A micro servo swings a flap that holds back a rolled banner. The servo has to be fixed to a 3 mm thick upright cheek beside it.

Datum: servo shaft, at the horn's face; x toward the cheek, y up, z forward.
- Servo: body from x = -16.9 to 5.9 and 12.2 mm high. The rear of its flange is at z = -15.5, with screw holes at x = 8.4 and x = -19.4, y = 0. It goes in from the front. The flange is no higher than the body, and reaches from x = -21.6 to 10.6. The lead, 1.5 mm thick, comes out of the body's end at x = -16.9, y = 0, z = -28.5.
- Cheek: its face is at x = 11. Two screws of 2.2 mm come through it at y = ±8.8, z = -19.5.
- Banner roll: 24 mm across, turning on an axis along x at y = 23, z = -11.2. Its 6 mm axle lies in 6.4 mm holes, so it hangs 0.2 mm lower. Nothing may touch it.
- Torque: 0.18 N m at a stall.
- The part must suit both the left and the right servo. Two a year.

The servo's flange needs a seat at both ends, where it stands out past the body, and the cheek needs an end face with depth for screws. A frame gives both: 34.4 mm long, 22.6 high and 8 thick, with a window, open upward, that clears the servo's body by 0.2 mm a side.

The servo couldn't go into a closed window from the front: its 1.5 mm lead has to pass the end of the window with the body, and would find 0.4 mm there at most. So the frame has nothing above y = 6.3 from the free end to x = 6.1. The servo goes in from the front, held 8 mm high so that its lead passes over the free end, and is lowered into place before the frame is on the cheek. The upper cheek screw keeps 4.9 mm of plastic, and its tip passes 1.6 mm above the servo. At a stall the flange's screws, 27.8 mm apart, load the lower bar with 6.5 N at 25.5 mm, which is 5 MPa in its 5 x 8 mm section and little for PETG. The free end can bend up by about 0.2 mm, and still stays 5 mm below the roll.

The roll sets the height. Above the frame's front edge its underside is at 22.8 - √(12² - 4.3²) = 11.6 mm, and the frame ends at 11.3, so 0.3 mm is left. Within that height the cheek's screws sit near the edges, 17.6 mm apart, and a stalled servo pulls on them with 0.18 / 0.0176 = 10 N.

Thread-forming screws hold in 1.9 mm pilot holes: two through the frame for the flange, and two into its end, the lower 9 mm deep and the upper right through the 4.9 mm there. M3 inserts would leave only 0.5 mm of wall in the 5 mm bar beside the window.

Turned back to front, the frame serves the other side with its opening still on top; its holes lie the same from both faces. It is printed flat and solid in PETG.

CAD program (CadQuery, mm):

```python
"""Flap servo frame."""

import cadquery as cq

PILOT_D = 1.9  # for 2.2 thread-forming screws
ROLL_CHEEK_X = 127
FLAP_X = 116
MICRO_HEAD = 5.9
MICRO_TAIL = 16.9
MICRO_W = 12.2
MICRO_FLANGE = -15.5
MICRO_HOLES = [(8.4, 0), (-19.4, 0)]
FRAME_H, FRAME_T, FRAME_SCREWS = 22.6, 8, (-8.8, 8.8)


def make_flap_servo_frame():
    """Lies behind the servo's flange, and is screwed to the cheek by its end; turned back to front, it serves the other side."""
    end, back = ROLL_CHEEK_X - FLAP_X, MICRO_FLANGE - FRAME_T
    free_end = MICRO_HOLES[1][0] - 4
    head, tail = MICRO_HEAD + 0.2, -MICRO_TAIL - 0.2
    side = MICRO_W / 2 + 0.2

    frame = (
        cq.Workplane("XY", origin=(0, 0, back))
        .polyline([
            (free_end, -FRAME_H / 2),
            (end, -FRAME_H / 2),
            (end, FRAME_H / 2),
            (head, FRAME_H / 2),
            (head, -side),
            (tail, -side),
            (tail, side),  # the servo's lead passes over the free end
            (free_end, side),
        ])
        .close()
        .extrude(FRAME_T)
        .edges("|Z and <X")
        .fillet(3)
    )
    flange_pilots = (
        cq.Workplane("XY", origin=(0, 0, MICRO_FLANGE))
        .pushPoints(MICRO_HOLES)
        .circle(PILOT_D / 2)
        .extrude(-FRAME_T)
    )
    end_pilots = (
        cq.Workplane("YZ", origin=(end, 0, back + FRAME_T / 2))
        .pushPoints([(y, 0) for y in FRAME_SCREWS])
        .circle(PILOT_D / 2)
        .extrude(-9)
    )
    return frame.cut(flange_pilots).cut(end_pilots)


result = make_flap_servo_frame()
```
